Every gripper we ship carries its type and serial number on the front of its anodised aluminium body. Provide the blank for that marking, 500 a year; the text is added later.

- The free area is flat, 35 mm wide and 25 mm high. Air fittings lie below it and a bevelled edge above.
- The body is already hard anodised when the blank goes on, so it may not be drilled.
- The blank may add no more than 0.5 mm to the gripper's depth.
- It meets oily hands and wet cloths, and should not lift at the corners.

Since the body may not be drilled, the plate is stuck on, and so it can be thin. I use 0.3 mm aluminium sheet, 5052-H32, which stays within the 0.5 mm allowed. It is laser cut, then anodised and dyed, so that the ground stands up to oil and wiping and later marking shows against it.

The plate measures 25.5 × 12.5 mm. That leaves at least 4 mm of free face all round, enough to place it by hand without touching the bevel or the fittings. The corners have a 3 mm radius, because a square corner is where a cloth would catch and start to peel it.

The model, in build123d:

```python
"""Type plate. Left blank."""

from build123d import *

TAG_L = 25.5
TAG_H = 12.5
TAG_R = 3
TAG_T = 0.3

with BuildPart() as plate:
    with BuildSketch():
        RectangleRounded(TAG_L, TAG_H, TAG_R)
    extrude(amount=TAG_T)

result = plate.part
```
